The instruments of a laboratory incubator sit in a folded steel fascia. The overlay covers the steel around them with one smooth face. Positions are x/y in mm from the middle of the fascia's face.
- Fascia: 1 mm sheet, 750 mm wide, flat to x ±373. Rows of air slots begin at y ±105 and stay open.
- Cut-outs in the steel: alarm 36 x 22 at -282.5/32; controller 45 x 45 at -282.5/-26; logger 92 x 92 at -98/-2; button 22.5 round at 12/-37; switches 11 x 28.5 at 97/-33 and 180/-33, and 22 x 28.5 at 263/-33.
- Bezels reach at least 1.25 mm beyond the cut-outs on every side and must hide the overlay's edges.
- The snap-in units grip 1.25 mm of panel in all.
- It is wiped with detergent and 70% ethanol.
- Quantity: 200 a year.

The snap-in units leave 1.25 - 1 = 0.25 mm for the overlay, so it has to be a film. Polyester stands ethanol and detergent. Self-adhesive film needs no screws, and at 200 a year it is cut by laser without a die.

It measures 744 x 190 mm. That ends 1 mm inside the fascia's side bends, where an edge would lift, and 10 mm short of the air slots.

Each opening is 1.4 mm larger than the one in the steel, for instance 46.4 mm square for the controller and 23.9 mm round for the button. This leaves 0.7 mm on every side, so a film stuck on slightly askew doesn't reach into the cut-out and get in the way of an instrument. With film and instruments centred, the bezels cover the film's edge by at least 1.25 - 0.7 = 0.55 mm. The switches have 0.2 mm of play to each side in the steel, so the film must be stuck on within 0.55 - 0.2 = 0.35 mm of its place, or bare steel can show above or below them. Larger openings would soon show bare steel beside the switches.

The model, in FreeCAD:

```python
"""Overlay."""

import FreeCAD as App
import Part
from FreeCAD import Vector

OVERLAY, FILM = (744, 190), 0.25
ALARM_AT, CONTROLLER_AT, LOGGER_AT, BUTTON_AT = (-282.5, 32), (-282.5, -26), (-98, -2), (12, -37)
LIGHT_AT, COOLING_AT, MAINS_AT = (97, -33), (180, -33), (263, -33)
CONTROLLER_CUT, LOGGER_CUT = (45, 45), (92, 92)  # IEC 61554
BUTTON_HOLE = 22.5  # IEC 60947-5-1
ALARM_CUT = (36, 22)
NARROW_CUT = (11, 28.5)
WIDE_CUT = (22, 28.5)
CUT_OUTS = [(ALARM_AT, ALARM_CUT), (CONTROLLER_AT, CONTROLLER_CUT), (LOGGER_AT, LOGGER_CUT),
            (LIGHT_AT, NARROW_CUT), (COOLING_AT, NARROW_CUT), (MAINS_AT, WIDE_CUT)]


def plate(size, place=(0, 0)):
    """Rectangle of film thickness, centred on place."""
    (length, width), (x, y) = size, place
    return Part.makeBox(length, width, FILM, Vector(x - length / 2, y - width / 2, 0))


def circles(holes, d=None):
    """Round holes from (x, y, diameter), or from (x, y) and one diameter."""
    return [Part.makeCylinder((d or hole[2]) / 2, FILM, Vector(hole[0], hole[1], 0)) for hole in holes]


def instrument_holes(play=0):
    holes = [plate((size[0] + play, size[1] + play), place) for place, size in CUT_OUTS]
    return holes + circles([BUTTON_AT], BUTTON_HOLE + play)


overlay = plate(OVERLAY).cut(instrument_holes(1.4))

result = overlay
Part.show(result)
```
